The robot's face is a dark, glossy surface, through which a display shows and a stereo depth camera sees. You are designing that surface, from the chin to the top of the head.

Datum: the nodding axis, y to the back, z up.
- Display: 76 × 50 mm, centred at z = 72, front at y = −94.
- Camera: 90 × 22 mm, centred at z = 113, front at y = −102.
- Their metal carrier has two M3 clearance holes at x = ±33, z = 133, in the plane y = −82. Screws come from behind.
- The rear shell meets you on top in the plane y = −23. One M3 screw comes through it from behind at x = 0, z = 178. Its gate leaves a scar in that plane at x = 20, which needs a relief 0.25 mm deep and 15 mm long.
- The side shells meet you along a rounded line with corners at (y, z) = (−104, −25), (−89, 12), (−88, 80), (−80, 142) and (−30, 163).

The head is 160 mm wide, its front is at y = −135 and its top at z = 190. People touch it, and it may be knocked. 1,000 a year.

Both the display and the camera have to work through the wall, so paint is out. I mould the visor in smoked polycarbonate: it hides the hardware, passes light and takes knocks.

It is one piece from chin to crown, so no joint crosses the camera's view. The wall is 2 mm throughout, and the part leaves its mould toward the front.

No screw shows in the face. Three posts inside it hold M3 inserts: two stand on the carrier above the camera, one meets the rear shell at the top. All three screws go in from behind. The brow posts end at z = 129, 5 mm over the camera's case.

The posts are parts of their own, bonded inside a plain face, because tubes moulded on it would spoil the gloss. Where they met the 2 mm face their own walls would be about 2.5 mm thick at the brow and 2.9 mm at the top, where 1.2 mm is the most that leaves no sink mark. The brow posts each have a foot 14 mm across, shaped to the face's slope and set 4 mm upward, so that it reaches no lower than z = 129 and keeps clear of the camera's view. At the top, a tube straight to the sloping face would run into it over some 20 mm, too long for such a foot. The post there is short: it starts at y = −23, holds the insert at z = 178 and hangs from a foot 14 mm square under the roof, 9 mm higher.

I mould the posts in black polycarbonate and bond them with black two-part polyurethane, so that they show least through the smoke. It has no solvent, which would craze the face. The inserts are melted in first, away from the gloss. A jig then holds the posts by them in the planes y = −82 and y = −23 while the glue sets, and a gap of 0.2 mm for the glue takes up small differences. The model shows the visor as bonded: face, glue and posts are one solid.

The edge follows the side shells' line and ends on top in the flat joint at y = −23. Whether the tint leaves the depth camera enough light must be tested on moulded samples. So must the bonds, by knocks on the face, and whether the feet show through the tint.

The part in FreeCAD (millimetres):

```python
"""Visor, with the three posts that are bonded inside it."""

import math
import FreeCAD as App
import Part
from FreeCAD import Vector

Y, Z = Vector(0, 1, 0), Vector(0, 0, 1)
WALL = 2
DRAFT = 0.02  # growth of a moulded boss's diameter along it
INSERT_LENGTH = 5
FACE_Y = -82
FACE_TOP = 139
BROW_LUGS, CROWN_POST = [(-33, 133), (33, 133)], 178
HEAD_ROWS = [(-36, -44, 44, -114, 0, 2.7, 2.3, -50), (-20, -56, 56, -119, 30, 2.6, 2.3, -40), (11, -68, 68, -126, 60, 2.4, 2.3, -30), (48, -77, 77, -132, 79, 2.3, 2.3, -24),
             (85, -80, 80, -135, 85, 2.3, 2.3, -23), (190, -80, 80, -135, 85, 2.3, 2.3, -23)]
FACE_EDGE = [(-190, -30, 0), (-104, -24.5, 8), (-89, 12, 90), (-88, 80, 200), (-80, 142, 45), (-30, 163, 60), (58, 150, 42), (62, 60, 90), (30, -5, 0)]
HEAD_SEAM = -23  # visor and crown meet on top of the head
FOOT, FOOT_THICK, FOOT_UP, GLUE = 14, 3, 4, 0.2  # of the bonded posts: width and depth of a foot, its rise over a brow post's insert, and the gap that the glue fills
GATE_X = 20
GATE_RELIEF = (0.25, 15)  # depth and length


def outline(x, *points):
    """A polygon across x, of corners (y, z) or (y, z, radius of the corner)."""
    tips, runs = [Vector(x, p[0], p[1]) for p in points], []
    for k, p in enumerate(points):
        here, radius = tips[k], p[2] if len(p) > 2 else 0
        if not radius:
            runs.append((here,))
            continue
        a, b = (tips[k - 1] - here).normalize(), (tips[(k + 1) % len(tips)] - here).normalize()
        half = a.getAngle(b) / 2
        reach = radius / math.tan(half)
        runs.append((here + a * reach, here + (a + b).normalize() * (radius / math.sin(half) - radius), here + b * reach))
    edges = []
    for run, following in zip(runs, runs[1:] + runs[:1]):
        if len(run) == 3:
            edges.append(Part.Arc(*run).toShape())
        if (run[-1] - following[0]).Length > 1e-6:
            edges.append(Part.LineSegment(run[-1], following[0]).toShape())
    return Part.Face(Part.Wire(edges))


def section(z, x0, x1, y0, y1, front, back, mid, rise):
    """Four curves round a row."""
    x, edges = (x0 + x1) / 2, []
    for side, y, fullness, way in ((x1, y1, back, 1), (x0, y1, back, -1), (x0, y0, front, 1), (x1, y0, front, -1)):
        k = (8 * 2 ** (-1 / fullness) - 4) / 3
        poles = [(side, mid), (side, mid + k * (y - mid)), (x + k * (side - x), y), (x, y)][::way]
        curve = Part.BezierCurve()
        curve.setPoles([Vector(u, v, z + rise * v) for u, v in poles])
        edges.append(curve.toShape())
    return Part.Wire(edges)


def even(rows, count):
    """Rows at even steps, on curves that pass through the given ones and never overshoot them."""
    steps = [math.hypot(b[0] - a[0], max(abs(v - u) for u, v in zip(a[1:5], b[1:5]))) for a, b in zip(rows, rows[1:])]
    rates = [[(v - u) / h for u, v in zip(a, b)] for a, b, h in zip(rows, rows[1:], steps)]
    slopes = [rates[0], *([2 * p * q / (p + q) if p * q > 0 else 0 for p, q in zip(a, b)] for a, b in zip(rates, rates[1:])), rates[-1]]
    out = []
    for i in range(count):
        s, k = i * sum(steps) / (count - 1), 0
        while k < len(steps) - 1 and s > steps[k]:
            s, k = s - steps[k], k + 1
        t, h = s / steps[k], steps[k]
        out.append([(1 + 2 * t) * (1 - t) ** 2 * a + t * (1 - t) ** 2 * h * p + t * t * (3 - 2 * t) * b + t * t * (t - 1) * h * q
                    for a, b, p, q in zip(rows[k], rows[k + 1], slopes[k], slopes[k + 1])])
    return out


def rounded(row, depth, power_x, power_y, lean=0):
    """Rows that close an end over depth, from its tip; a power of 2 gives a circle in that view. lean: the tip rises so much along y, for draft."""
    z, x0, x1, y0, y1, front, back, mid, rise = row
    x, out = (x0 + x1) / 2, []
    for angle in (7, 14, 22, 31, 40, 50, 60, 70, 80, 90):
        h = math.cos(math.radians(angle))
        tilt = lean * h ** 8
        fx, fy = ((1 - h ** p) ** (1 / p) for p in (power_x, power_y))
        out.append((z + depth * (1 - h) - tilt * mid, x + (x0 - x) * fx, x + (x1 - x) * fx, mid + (y0 - mid) * fy, mid + (y1 - mid) * fy,
                    front + (2.3 - front) * h * h, back + (2.3 - back) * h * h, mid, rise + tilt))
    return out


def inset(rows, wall):
    """The rows of the room inside a wall."""
    out = []
    for k, row in enumerate(rows):
        a, b, new = rows[max(k - 1, 0)], rows[min(k + 1, len(rows) - 1)], list(row)
        for i in range(1, 5):
            j = i if i > 2 else 7
            across, up = b[i] - a[i], b[0] + b[8] * b[j] - a[0] - a[8] * a[j]
            new[i] += wall * math.hypot(across, up) / abs(up - row[8] * (b[j] - a[j])) * (1 if i % 2 else -1)
        out.append(new)
    return out


def head_skin(wall=0):
    """A smooth solid along z through the head's rows, rounded at the top. With wall: the room inside, which runs past the open end."""
    rows = [(*row, 0) for row in HEAD_ROWS]
    if wall:
        rows = inset(rows, wall)
        rows[0][0] -= 0.2
    top = (rows[-1][0] - wall, *rows[-1][1:])
    rows = rows[:-1] + rounded(top, wall - 88, 2.5, 2.3, DRAFT * 0.6)[::-1]
    return Part.makeLoft([section(*row) for row in even(rows, 20)], True, False, False, 8)


def insert_boss(foot, length=88):
    """A moulded tube from the wall to foot, for an insert"""
    d, hole = 7.5, 4 + DRAFT * INSERT_LENGTH / 3
    root = foot - Y * length
    tube = Part.makeCone((d + DRAFT * length) / 2, d / 2, length, root, Y)
    return tube.cut(Part.makeCone((hole - DRAFT * length) / 2, hole / 2, length, root, Y))


def brow_post(point, room, limit):
    """An insert's tube, with a foot that follows the face's slope"""
    foot = Part.makeCylinder(FOOT / 2, 60, point + Z * FOOT_UP, -Y)
    foot = foot.cut(room.translated(Y * FOOT_THICK))
    return insert_boss(point).fuse(foot).common(limit)  # drawn through the glue into the wall, to join the face


def roof_post(limit):
    """The short tube that meets the crown's screw. It hangs from a foot under the roof"""
    neck, wires = CROWN_POST + 6.5, []
    for y, g in ((HEAD_SEAM, 0), (HEAD_SEAM - FOOT, FOOT * DRAFT / 2)):
        half = [(2 + g, CROWN_POST + 2.5), (2 + g, neck - g), (FOOT / 2 + g, neck - g), (FOOT / 2 + g, neck + 20)]
        corners = half + [(-x, z) for x, z in reversed(half)]
        wires.append(Part.makePolygon([Vector(x, y, z) for x, z in corners + corners[:1]]))
    hanger = Part.makeLoft(wires, True, True)
    return insert_boss(Vector(0, HEAD_SEAM, CROWN_POST), FOOT).fuse(hanger).common(limit)


# The space beyond the visor's seam, a relief for the crown's gate, and the space beyond the face's edge
depth, length = GATE_RELIEF
behind = Part.makeBox(600, 300, 2400, Vector(-300, HEAD_SEAM, -600))
relief = Part.makeBox(length, depth + 1, 200, Vector(GATE_X - length / 2, HEAD_SEAM - depth, FACE_TOP))
below = outline(-150, *FACE_EDGE, (30, -90), (-190, -90)).extrude(Vector(300, 0, 0))
beyond = behind.fuse(relief).fuse(below)

face = head_skin().cut(beyond).cut(head_skin(WALL))  # plain inside: a moulded-on tube would leave a sink mark in the gloss

glued_room, limit = head_skin(WALL + GLUE), head_skin(WALL / 2)
posts = [roof_post(limit)] + [brow_post(Vector(x, FACE_Y, z), glued_room, limit) for x, z in BROW_LUGS]

result = face.multiFuse(posts).removeSplitter()  # as bonded; the face is moulded without the posts
Part.show(result)
```
